In a pump for sauces and syrups, product enters a vertical pipe from the side and leaves at its top; this part is that pipe's straight middle. Measured from the point where the two axes cross at right angles, the side branch is a pipe of 45 mm outside and 42 mm inside with its joint 58.5 mm out, and above and below the part continues into end pieces of the same section, each 21.5 mm long to its joint's face. All three joints have clamp rings 72 mm across that reach 7.2 mm behind the face, with wing nuts that are turned by hand; the pressure reaches 7.1 bar, the inside must wash clean without crevices, and 200 pumps are built a year.

Every joint inside this pipe touches food, so the aim is seams that can be welded right through and polished. The part is sawn from 316L sanitary tube, 45 × 1.5 mm, the same section as its three neighbours.

The branch is as wide as the run. A 90° notch is therefore milled in to the run's axis, and a branch mitred to match meets it edge to edge, wall against wall. A branch set over a smaller hole would leave a ledge inside.

The tube is 134.8 mm long, which puts the end joints 88.9 mm from the branch's axis. The end clamps then stand more than 45 mm clear of the branch's clamp ring, and the wing nuts have room.

At 7.1 bar the plain wall sees 0.71 × 42 / 3 = 10 N/mm². Round the opening it is several times that; even five times is under a third of 316L's yield of 170 N/mm².

The model, in FreeCAD:

```python
"""Tee run. Notched to its axis: its wall meets the branch's edge to edge, and the seam is welded right through."""

import FreeCAD as App
import Part
from FreeCAD import Vector

TEE_D = 45
TEE_BORE = 42
FERRULE_L = 21.5
TEE_HALF = 88.9

half_length = TEE_HALF - FERRULE_L
base = Vector(0, 0, -half_length)

run = Part.makeCylinder(TEE_D / 2, 2 * half_length, base)
run = run.cut(Part.makeCylinder(TEE_BORE / 2, 2 * half_length, base))

notch = Part.Face(Part.makePolygon([
    Vector(0, -TEE_D, 0),
    Vector(TEE_D, -TEE_D, -TEE_D),
    Vector(TEE_D, -TEE_D, TEE_D),
    Vector(0, -TEE_D, 0),
])).extrude(Vector(0, 2 * TEE_D, 0))
run = run.cut(notch)

result = run
Part.show(result)
```
